Two folding blades hang on pins below each rotor hub of a drone. The pins are fixed in a plate above; this part supports their free ends.

- The pins stand 26 mm to each side of the rotor's axis.
- Each pin steps from 7 to 6 mm at a shoulder, and its 6 mm nose is 1.7 mm long. An M4 thread in the pin takes a bolt with a 7.6 mm head.
- At 4,600 rpm each blade pulls outward with 1.35 kN. The blade sits slightly nearer to this part than to the plate, so allow 740 N here.
- The part spins in rain and must not upset the balance.
- Blades are changed on site.
- 32,000 a year.

The two pulls are equal and opposite, so the part is a tension link between the pins. A flat strap does this, and at 32,000 a year it is pierced and blanked in one stroke from 6061-T6 sheet, then tumbled and anodised.

The thickness is 1.9 mm. The pin's nose is 1.7 mm long, so the bolt's head clamps the strap against the shoulder and not the pin's end.

With 740 N in the strap, the waist decides the stress. It is 10.6 mm wide, which gives 740/20 = 37 MPa. Beside the 6.1 mm holes the strap is 17.4 mm wide, and 21.5 mm² of metal is left, at 34 MPa. The outline therefore widens toward the ends and narrows in the middle, where extra metal would only add mass. About 6 mm remains beyond each hole.

The shape is symmetrical about both axes, so it balances and can't be fitted the wrong way round.

The part in build123d (millimetres):

```python
"""Hub strap."""

from build123d import *

STRAP_THICK = 1.9
PIVOT_R = 26


def outline(points, radius=0, inset=0.0):
    """A polygon, set in by inset, with one radius for all corners or one for each."""
    radii = radius if isinstance(radius, (list, tuple)) else [radius] * len(points)
    with BuildSketch() as sketch:
        Polygon(*points[::1 if sum(a[0] * b[1] - a[1] * b[0] for a, b in zip(points, [*points[1:], points[0]])) > 0 else -1], align=None)
        if inset:
            offset(amount=-inset, kind=Kind.INTERSECTION)
        for point, r in zip(points, radii):
            if r and r > inset:
                fillet(sketch.vertices().sort_by_distance((*point, 0))[0], r - inset)
    return sketch.sketch


HUB_END = PIVOT_R + 9
PIVOT_STEP = 6
STRAP_HOLE = PIVOT_STEP + 0.1
STRAP_OUTLINE = [(-HUB_END, -10), (0, -5), (HUB_END, -10), (HUB_END, 10), (0, 5), (-HUB_END, 10)], (8, 30, 8, 8, 30, 8)

with BuildPart() as strap:
    extrude(outline(*STRAP_OUTLINE), STRAP_THICK)
    with GridLocations(2 * PIVOT_R, 0, 2, 1):
        Hole(STRAP_HOLE / 2)

result = strap.part
```
